- Carries a ceiling robot's tool shaft and two motors.
- Datum: elbow axis, underside z = 0, x towards the tool.
- Elbow column: 88 mm foot at z = 62; dowel at x = 40, seven M4 threads on the same circle, two at y = ±40. Cables pass through.
- Tool shaft, x = 175: two flanged bearings in line, on faces at z = 0 and 63; 48 mm pilots, six M4 on 56 mm.
- Lift motor, x = 100: plate at z = 63, M4 at ±20, ±35; its pulley hangs inside.
- Rotation motor, x = -84.6: plate at z = 56, M4 at ±13, ±29; the motor rises through the roof.
- Pinion holder, x = 37: stands at z = 7, M4 at y = ±39, slides ±2.
- End plates, x = -133 and 230: M5 at y = ±53, z = 7.5 and 55.5.
- M3 in the roof: front cover at x = 49, y = ±44 and x = 219, y = ±38; rear cover at x = -126 and -42, y = ±43; harness bracket at x = ±4.5, y = 24; belt guard at x = -50, y = ±29.
- M3 in the floor: user panel at x = -112, -32 and 48, y = ±43.5; lower cover, three on 80 mm round the tool shaft, at ±68° and 180°.
- Earth screw: M4 in the roof at x = -34.6, y = -20.
- Loads: 56 N m at the elbow; 120 N sideways, 225 mm below the underside.
- Service from below. 200 a year.

The belts need a long, stiff box that opens for service. I use a 6063-T6 extrusion, 127 x 63 mm, sawn to 363 mm, then faced, routed, tapped and anodised. Four screw ports for the end plates come with the profile.

Roof and floor are 7 mm, which leaves room for ten M4 threads; the sides reach 5 mm. The side load makes a couple between the tool bearings: 120 × 288 / 63 = 549 N at the lower one. Both 48 mm seats are finished in one set-up so that the shaft doesn't bind.

The column sits in a recess 1 mm deep. Roof windows pass the cables, the rotation motor and the lift motor's pulley; beside the lift motor, 29.5 mm of roof remains to each side wall.

A 135 x 78 mm floor window serves the belts and most column screws. Two of those lie at y = ±40, at its edge, and get 8.5 mm access holes. Slots let the pinion holder slide for belt tension.

CAD program (FreeCAD, mm):

```python
"""Arm 2."""

import math
import FreeCAD as App
import Part
from FreeCAD import Vector

LINK = 175
BEAM_H, BEAM_WALL = 63, 7
LEAD_IN = 0.5
PILOT_PLAY = 0.1
RECESS = 1
PITCH = {2.5: 0.45, 3: 0.5, 4: 0.7, 5: 0.8}
CLEAR = {2.5: 2.9, 3: 3.4, 4: 4.5, 5: 5.5}


def ring(pcd, count, start=0):
    turns = [math.radians(start + 360 * k / count) for k in range(count)]
    return [(pcd / 2 * math.cos(t), pcd / 2 * math.sin(t)) for t in turns]


def pairs(xs, y):
    return [(x, side * y) for x in xs for side in (-1, 1)]


def shifted(points, x):
    return [(px + x, py) for px, py in points]


MAIN_CENTRES, FIRST_CENTRES, SECOND_CENTRES = 75, 121.6, 138  # belts 300-5M, 369-3GT and 432-3GT
MOTOR_X = LINK - MAIN_CENTRES
PINION_X = LINK - SECOND_CENTRES
J4_MOTOR_X = PINION_X - FIRST_CENTRES
POST_Y = 35
POST_X = 20
TENSION = 2
SMALL_POST_X, SMALL_POST_Y = 13, 29
GUARD_SCREWS = pairs((-50,), 29)
COLUMN_D = 88
COLUMN_PLACES = ring(80, 12)
COLUMN_SCREWS, COLUMN_DOWEL = [COLUMN_PLACES[k] for k in (2, 3, 4, 6, 8, 9, 10)], COLUMN_PLACES[:1]  # none over the pinion
BEAM_W, BEAM_CROWN, BEAM_CHAMFER, BEAM_SIDE = 127, 1.5, 6, 5
PORTS, PORT_BOSS = [(y, z) for y in (-53, 53) for z in (-24, 24)], 6
ARM2_ENDS = (-133, 230)
ARM2_HARNESS_WINDOW = (0, 50, 38, 10)
J4_WINDOW, J3_WINDOW, J3_CABLE_WINDOW = (-78, 62, 44, 5.5), (MOTOR_X, 62, 58, 20), (66, 28, 46, 5.5)
ARM2_LOW_WINDOW, ACCESS_D, ACCESS_HOLES = (-40.5, 135, 78, 5.5), 8.5, COLUMN_PLACES[3::6]
ARM_EARTH_R = 40
ARM2_EARTH_ANGLE = 210
USER_SCREWS = pairs((-112, -32, 48), 43.5)
REAR_SCREWS = pairs((-126, -42), 43)
FRONT_SCREWS = pairs((49,), 44) + pairs((219,), 38)
LOWER_SCREWS = [(40 * math.cos(math.radians(a)), 40 * math.sin(math.radians(a))) for a in (-68, 68, 180)]
NUT_SEAT = 48
NUT_SCREWS = ring(56, 6, 30)
HOLDER_SCREWS = pairs((0,), 39)
HOLDER_SLOT = 9.5
HOLDER_SINK = 3.3
BRACKET_SCREWS = [(-4.5, 24), (4.5, 24)]


def rounded(middle, length, width, corner, z, depth):
    corner_point = Vector(middle - length / 2, -width / 2, min(z, z + depth))
    block = Part.makeBox(length, width, abs(depth), corner_point)
    return block.makeFillet(corner, [e for e in block.Edges if e.BoundBox.ZLength > abs(depth) / 2])


def holes(at, d, z, depth):
    """Threads are plain at their major diameter; depth runs up from z if positive."""
    return [Part.makeCylinder(d / 2, abs(depth), Vector(x, y, min(z, z + depth))) for x, y in at]


def pilot_bore(d, z, depth):
    """A seat that runs from the face at z, with a lead-in."""
    start, way = Vector(LINK, 0, z), Vector(0, 0, math.copysign(1, depth))
    return [
        Part.makeCylinder(d / 2, abs(depth), start, way),
        Part.makeCone(d / 2 + LEAD_IN, d / 2, LEAD_IN, start, way),
    ]


def bar_along_x(wire, length, radius):
    """A profile extruded along x, with all its corners rounded."""
    bar = Part.Face(wire).extrude(Vector(length, 0, 0))
    return bar.makeFillet(radius, [e for e in bar.Edges if e.BoundBox.XLength > length / 2])


def beam_outline(x):
    side, top = BEAM_W / 2 - BEAM_CROWN, BEAM_H / 2

    def point(y, z):
        return Vector(x, y, z + BEAM_H / 2)

    parts = []
    for k in (1, -1):
        parts.append(Part.Arc(point(k * side, k * (BEAM_CHAMFER - top)), point(k * BEAM_W / 2, 0), point(k * side, k * (top - BEAM_CHAMFER))).toShape())
        corners = [(side, top - BEAM_CHAMFER), (side - BEAM_CHAMFER, top), (BEAM_CHAMFER - side, top), (-side, top - BEAM_CHAMFER)]
        parts += Part.makePolygon([point(k * y, k * z) for y, z in corners]).Edges
    return Part.Wire(parts)


def beam_room(x):
    y, z = BEAM_W / 2 - BEAM_SIDE, BEAM_H / 2 - BEAM_WALL
    boss_y, boss_z = 53 - PORT_BOSS, 24 - PORT_BOSS
    corners = [
        (y, -boss_z), (y, boss_z), (boss_y, boss_z), (boss_y, z),
        (-boss_y, z), (-boss_y, boss_z), (-y, boss_z), (-y, -boss_z),
        (-boss_y, -boss_z), (-boss_y, -z), (boss_y, -z), (boss_y, -boss_z),
    ]
    return Part.makePolygon([Vector(x, py, pz + BEAM_H / 2) for py, pz in corners + corners[:1]])


def beam(ends):
    """The extrusion of both arms: a box with crowned sides and a screw port in each corner."""
    length = ends[1] - ends[0]
    bar = bar_along_x(beam_outline(ends[0]), length, 3)
    bar = bar.cut(bar_along_x(beam_room(ends[0]), length, 2.5))
    along = Vector(1, 0, 0)
    for y, z in PORTS:
        height = z + BEAM_H / 2
        bar = bar.cut(Part.makeCylinder((5 - PITCH[5]) / 2, length, Vector(ends[0], y, height), along))
        for x in (ends[0], ends[1] - 12):
            bar = bar.cut(Part.makeCylinder(5 / 2, 12, Vector(x, y, height), along))
    return bar


def through_roof(at, d):
    return holes(at, d, BEAM_H, -BEAM_WALL)


def through_floor(at, d):
    return holes(at, d, 0, BEAM_WALL)


MOTOR_POSTS = pairs((-POST_X, POST_X), POST_Y)
SMALL_POSTS = pairs((-SMALL_POST_X, SMALL_POST_X), SMALL_POST_Y)
ARM2_ROOF_HOLES = (
    through_roof(COLUMN_SCREWS, CLEAR[4])
    + through_roof(COLUMN_DOWEL, 4 + PILOT_PLAY)
    + through_roof(ring(2 * ARM_EARTH_R, 1, ARM2_EARTH_ANGLE), 4)  # earth
    + through_roof(FRONT_SCREWS + REAR_SCREWS + BRACKET_SCREWS + GUARD_SCREWS, 3)  # covers, harness bracket and belt guard
    + through_roof(shifted(MOTOR_POSTS, MOTOR_X) + shifted(SMALL_POSTS, J4_MOTOR_X) + shifted(NUT_SCREWS, LINK), 4)  # motor plates and screw nut
)
ARM2_FLOOR_HOLES = (
    through_floor(ACCESS_HOLES, ACCESS_D)  # access to two column screws
    + through_floor(USER_SCREWS + shifted(LOWER_SCREWS, LINK), 3)  # user panel and lower cover
    + through_floor(shifted(NUT_SCREWS, LINK), 4)  # spline nut
)


def slots(at, d, depth):
    """Slots along x, in which the pinion holder's screws slide to tension its belt."""
    out = []
    r = d / 2
    for x, y in at:
        left, right = x - TENSION, x + TENSION
        outline = Part.Wire([
            Part.LineSegment(Vector(left, y - r, 0), Vector(right, y - r, 0)).toShape(),
            Part.Arc(Vector(right, y - r, 0), Vector(right + r, y, 0), Vector(right, y + r, 0)).toShape(),
            Part.LineSegment(Vector(right, y + r, 0), Vector(left, y + r, 0)).toShape(),
            Part.Arc(Vector(left, y + r, 0), Vector(left - r, y, 0), Vector(left, y - r, 0)).toShape(),
        ])
        out.append(Part.Face(outline).extrude(Vector(0, 0, depth)))
    return out


cuts = [rounded(*window, BEAM_H, -BEAM_WALL) for window in (J4_WINDOW, ARM2_HARNESS_WINDOW, J3_WINDOW, J3_CABLE_WINDOW)]
cuts.append(rounded(*ARM2_LOW_WINDOW, 0, BEAM_WALL))
cuts += slots(shifted(HOLDER_SCREWS, PINION_X), CLEAR[4], BEAM_WALL)
cuts += slots(shifted(HOLDER_SCREWS, PINION_X), HOLDER_SLOT, HOLDER_SINK)
cuts += holes([(0, 0)], COLUMN_D, BEAM_H, -RECESS)  # column seat
for z, depth in ((0, BEAM_WALL), (BEAM_H, -BEAM_WALL)):
    cuts += pilot_bore(NUT_SEAT, z, depth)
cuts += ARM2_ROOF_HOLES + ARM2_FLOOR_HOLES

arm = beam(ARM2_ENDS)
for tool in cuts:
    arm = arm.cut(tool)

result = arm.removeSplitter()
Part.show(result)
```
